This is the manifold on the end of a cylinder rod: it spreads one vacuum line to six suction stems. The datum is the rod's end face.

- Rod: hexagon of 8.95 mm, 10 mm over its corners, with a 25 degree cone to 7.8 mm at the end and an M5 thread 8.5 mm deep. A fixed plate lies 6 mm behind the datum when retracted; stay 1 mm clear of it.
- Stems: six, evenly on a 26.5 mm circle, one of them 30 degrees from the normal of a rod flat. Each has an M5 shank 7.1 mm long, with an O-ring 3.8 x 1 in a relief behind the thread.
- Hose elbow: on the side, in line with one stem, M5 with 5 mm of thread and a 7 mm sealing washer.

It takes 314 N of push and 0.2 N m, at -60 kPa. The stems' angle to the rod should be right within half a degree. Keep it light and inside a 50 mm circle, elbow apart. We make 600 a year.

A single block avoids a gasketed joint, so the vacuum runs in cross drillings. Two 3 mm passages each cross two stem holes, two more join them, and a radial one reaches the fifth stem. Those five are tapped M5 at the mouth for plugs. The sixth drilling, through the last stem hole, is the inlet. All lie 7 mm from the rear face and miss the central screw's hole by at least 2.4 mm.

The block is 6061, 40 mm across and 17 mm thick, turned and broached in one chucking. The broached hexagon is then the datum for every hole. At 8.97 mm it sets the stems within 0.3 degrees of the rod's flats. The pocket is 4.5 mm deep, which leaves 1.5 mm to the fixed plate, and a counterbore sinks the screw's head.

Each stem hole starts with a 5.4 mm seat that squeezes the O-ring by 20%. A flat 0.5 mm deep on the rim is 8.9 mm wide, enough for the elbow's 7 mm washer.

CAD program (CadQuery, mm):

```python
"""Head: its rear face is at z = 0 and the rod's end face at z = 4.5; the stems point along +Z."""

from math import cos, radians, sin, tan
import cadquery as cq

M3, M5, M6 = 3, 5, 6
PITCH = {M3: 0.5, M5: 0.8, M6: 1.0}
TAP_RUN_OUT = 1.75  # pitches of core hole under a blind thread
DRILL_POINT = 140
M5_CLEAR = 5.5
LEAD_IN = 0.3
GUIDE_FLATS = 9
ROD_FLATS = GUIDE_FLATS - 0.05
HEAD_D, HEAD_THICK, HEAD_CHAMFER = 40, 17, 0.4
HEAD_TURN = 30  # from the normal of a rod flat to the inlet
POCKET_D, POCKET_DEPTH, POCKET_MOUTH = 9.2, 4.5, 10.8
POCKET_FLATS, POCKET_HEX = ROD_FLATS + 0.02, 3.5  # sets the stems within 0.3 degrees of the rod's flats
HEAD_BORE, HEAD_BORE_DEPTH = 9.5, 5.5
STEMS, STEM_CIRCLE = 6, 26.5
STEM_TAP = 8.3  # its core hole runs on into the passage
PASSAGE_LEVEL = 7  # from the rear face
PASSAGE_D, OVERRUN = 3, 0.5
RAIL = STEM_CIRCLE / 2 * cos(radians(360 / STEMS))
RUNG = STEM_CIRCLE / 2 * sin(radians(360 / STEMS))
PLUG_TAP = 6.8
DRILLINGS = [(180, 0, 20.6, RAIL), *[(90, s * RAIL, 18.5, -RUNG) for s in (1, -1)], *[(0, s * RUNG, 14.3, -RAIL) for s in (1, -1)]]
INLET_FACE = 19.5  # flat across the rim, for the M5 x 0.8 inlet
INLET_TAP = 6.3
STEM_SEAT_D, STEM_SEAT_DEPTH = 5.4, 1.4  # in the head, for the O-ring that is captive in the thread's relief


def point_length(d):
    return d / 2 / tan(radians(DRILL_POINT / 2))


def core_depth(d, thread):
    return thread + TAP_RUN_OUT * PITCH[d]


def drilled_hole(*steps):
    """The room of a blind hole, from z = 0 down, with the drill's point; steps of (diameter, depth), widest first."""
    points, top = [(0, 0)], 0
    for d, depth in steps:
        points += [(d / 2, -top), (d / 2, -depth)]
        top = depth
    points.append((0, -top - point_length(steps[-1][0])))
    return cq.Workplane("XZ").polyline(points).close().revolve(360, (0, 0, 0), (0, 1, 0))


def rim_drilling(facing, offset, out, thread, depth):
    """A tapped drilling of the head with its passage, from `out` from the axis inwards."""
    return (
        drilled_hole((M5, thread), (M5 - PITCH[M5], core_depth(M5, thread)), (PASSAGE_D, depth))
        .rotate((0, 0, 0), (0, 1, 0), 90)
        .translate((out, offset, PASSAGE_LEVEL))
        .rotate((0, 0, 0), (0, 0, 1), facing)
    )


head = cq.Workplane("XY").circle(HEAD_D / 2).extrude(HEAD_THICK).edges("%CIRCLE").chamfer(HEAD_CHAMFER)
head = head.cut(
    cq.Workplane("XY", origin=(INLET_FACE, 0, 0)).box(HEAD_D, HEAD_D, HEAD_THICK, centered=(False, True, False))
)

head = head.cut(cq.Workplane("XY").circle(POCKET_D / 2).extrude(POCKET_DEPTH))
head = head.faces("<Z").edges(cq.selectors.RadiusNthSelector(0)).chamfer((POCKET_MOUTH - POCKET_D) / 2)
head = head.cut(
    cq.Workplane("XY")
    .transformed(rotate=(0, 0, 30 - HEAD_TURN))
    .polygon(6, POCKET_FLATS / cos(radians(30)))
    .extrude(POCKET_HEX)
)

head = head.faces(">Z").workplane(origin=(0, 0, HEAD_THICK)).cboreHole(M5_CLEAR, HEAD_BORE, HEAD_BORE_DEPTH)

stem_hole = drilled_hole(
    (STEM_SEAT_D, STEM_SEAT_DEPTH), (M5, STEM_TAP), (M5 - PITCH[M5], core_depth(M5, STEM_TAP))
).translate((STEM_CIRCLE / 2, 0, HEAD_THICK))
for i in range(STEMS):
    head = head.cut(stem_hole.rotate((0, 0, 0), (0, 0, 1), i * 360 / STEMS))

for facing, offset, plug, end in DRILLINGS:
    head = head.cut(
        rim_drilling(facing, offset, HEAD_D / 2, HEAD_D / 2 - plug + PLUG_TAP, HEAD_D / 2 - end + OVERRUN)
    )
head = head.cut(rim_drilling(0, 0, INLET_FACE, INLET_TAP, INLET_FACE - RAIL + OVERRUN))

head = (
    head.faces(">Z")
    .edges("%CIRCLE")
    .filter(lambda e: e.radius() < HEAD_BORE)
    .chamfer(LEAD_IN)
)

result = head
```
